- When a drone's arms are folded for transport, each motor pod rests on the hinge of the next arm. This part is the rest.
- Mounts on a flat, upright hinge face, 12 mm wide and 54 mm high, centred on the arm's axis. Two 2.9 mm tapping screws sit 17 mm above and below that axis.
- The pod's flat underside lies 20 mm below the axis. Its rim comes to about 28 mm from the face, and the pod lies beyond that.
- Pod: 1.4 kg, with 5 g bumps in a pickup, so 70 N.
- The pod swings in level, by hand, so nothing in its way may stand higher than its underside.
- Rain and spray residue. 8,000 a year.

At 8,000 a year a bent strip from a progressive die is cheap, and it needs no finishing but anodising. I use 5052-H32 because it bends without cracking; the inside radius is 3 mm, equal to the thickness.

The strip is 12 mm wide, like the hinge face. Its leg has two 3.4 mm holes, 34 mm apart, and reaches down to a square bend that puts the foot's top 25.5 mm below the axis. Past a 14 mm flat, the toe turns up by 25 degrees, so that its end meets the pod 20 mm below the axis. The whole reaches 33 mm from the face, under the pod's rim.

With 70 N at the tip, the leg sees 70 x 31 = 2,170 N mm. At a screw hole 8.6 mm of its width is left, with a section modulus of 8.6 x 3² / 6 = 12.9 mm3, so the stress is at most 168 MPa, below the alloy's yield of about 190.

The part in CadQuery (millimetres):

```python
"""Parking hook. The motor pod of the next arm rests on it when folded. Its leg lies on y = 0; the foot points along +y and turns up at the toe."""

import math
import cadquery as cq

M3_CLEAR = 3.4
HOOK_W, HOOK_T, HOOK_BEND, HOOK_SCREW_Z = 12, 3, 3, 17
HOOK_TOP, HOOK_LEG, HOOK_FOOT, HOOK_TOE, HOOK_KINK = 23, 45.5, 14, 12, 25


r, kink = HOOK_BEND + HOOK_T, math.radians(HOOK_KINK)  # r: outside of the bends
cos, sin = math.cos(kink), math.sin(kink)
# Both bends have their centres at the height of the leg's lower end
bend_z = HOOK_TOP - HOOK_LEG
heel = r
ball = heel + HOOK_FOOT

hook = (
    cq.Workplane("YZ")
    .moveTo(0, HOOK_TOP)
    .lineTo(0, bend_z)
    .tangentArcPoint((heel, bend_z - r), relative=False)
    .lineTo(ball, bend_z - r)
    .tangentArcPoint((ball + r * sin, bend_z - r * cos), relative=False)
    .line(HOOK_TOE * cos, HOOK_TOE * sin)
    .line(-HOOK_T * sin, HOOK_T * cos)
    .line(-HOOK_TOE * cos, -HOOK_TOE * sin)
    .tangentArcPoint((ball, bend_z - HOOK_BEND), relative=False)
    .lineTo(heel, bend_z - HOOK_BEND)
    .tangentArcPoint((HOOK_T, bend_z), relative=False)
    .lineTo(HOOK_T, HOOK_TOP)
    .close()
    .extrude(HOOK_W / 2, both=True)
)
holes = (
    cq.Workplane("XZ")
    .pushPoints([(0, HOOK_SCREW_Z), (0, -HOOK_SCREW_Z)])
    .circle(M3_CLEAR / 2)
    .extrude(-HOOK_T)
)

result = hook.cut(holes)
```
